Cabin air passes through this fin and takes up heat from the flat coolant tubes above and below it. The tubes are 5 mm apart and 26 mm deep in the air's direction, and at the outermost fins, where a plate takes the place of one tube, two locating tabs leave 209 mm of length between them. Twenty-five fins share 400 kg/h of air and must pass on at least 5 kW together, with 80 K between coolant and air. The fin is brazed to both tubes and also props their thin walls against 2 bar. Damp air and road salt reach it, and the tubes must outlive it. Our fin mill can lance and fold but cannot cut louvres. Make 750,000 a year.

Surface comes first: 209 walls at 1 mm pitch, 4.9 mm high and 26 mm deep, give 0.053 m2 counting both faces. Long plain walls would let slow air build up on them. Without louvres, the answer is to lance the fin into five rows of 5.2 mm and shift every other row by 0.5 mm, so that each row meets the air with fresh edges.

The material is 0.08 mm 3003 foil with zinc, which corrodes in preference to the tubes. The crests are flat, so they lie on the tubes and braze along their whole width. As a prop, each wall carries 0.2 x 1 / 0.08 = 2.5 MPa, which is little even for soft foil. The fin is 208 mm long and fits between the tabs with just under 0.5 mm at each end.

The model, in CadQuery:

```python
"""Fin."""

import cadquery as cq

CORE_D = 26
TUBE_PITCH = 6.5
TUBE_H = 1.5
FIN_PITCH, FIN_WALLS = 1, 209
FOIL, FIN_ROWS = 0.08, 5
FIN_H, FIN_ROW = TUBE_PITCH - TUBE_H, CORE_D / FIN_ROWS
FIN_L = (FIN_WALLS - 1) * FIN_PITCH


def fin_row(shift):
    gaps = [
        ((i + 0.5) * FIN_PITCH + shift, (FIN_H - FOIL) / 2 + i % 2 * FOIL)
        for i in range(-1, FIN_WALLS - 1)
    ]
    profile = (
        cq.Sketch()
        .push([(FIN_L / 2, FIN_H / 2)])
        .rect(FIN_L + FOIL, FIN_H)
        .reset()
        .push(gaps)
        .rect(FIN_PITCH - FOIL, FIN_H - FOIL, mode="s")
        .reset()
    )
    return cq.Workplane("XZ").placeSketch(profile).extrude(-FIN_ROW)


# Lanced rows, offset in turn, break up the slow air in place of louvres, and the crests are flat
rows = fin_row(0), fin_row(FIN_PITCH / 2)

others = cq.Workplane().newObject(
    [rows[i % 2].val().moved(cq.Location((0, i * FIN_ROW, 0))) for i in range(1, FIN_ROWS)]
)

result = rows[0].union(others, glue=True)
```
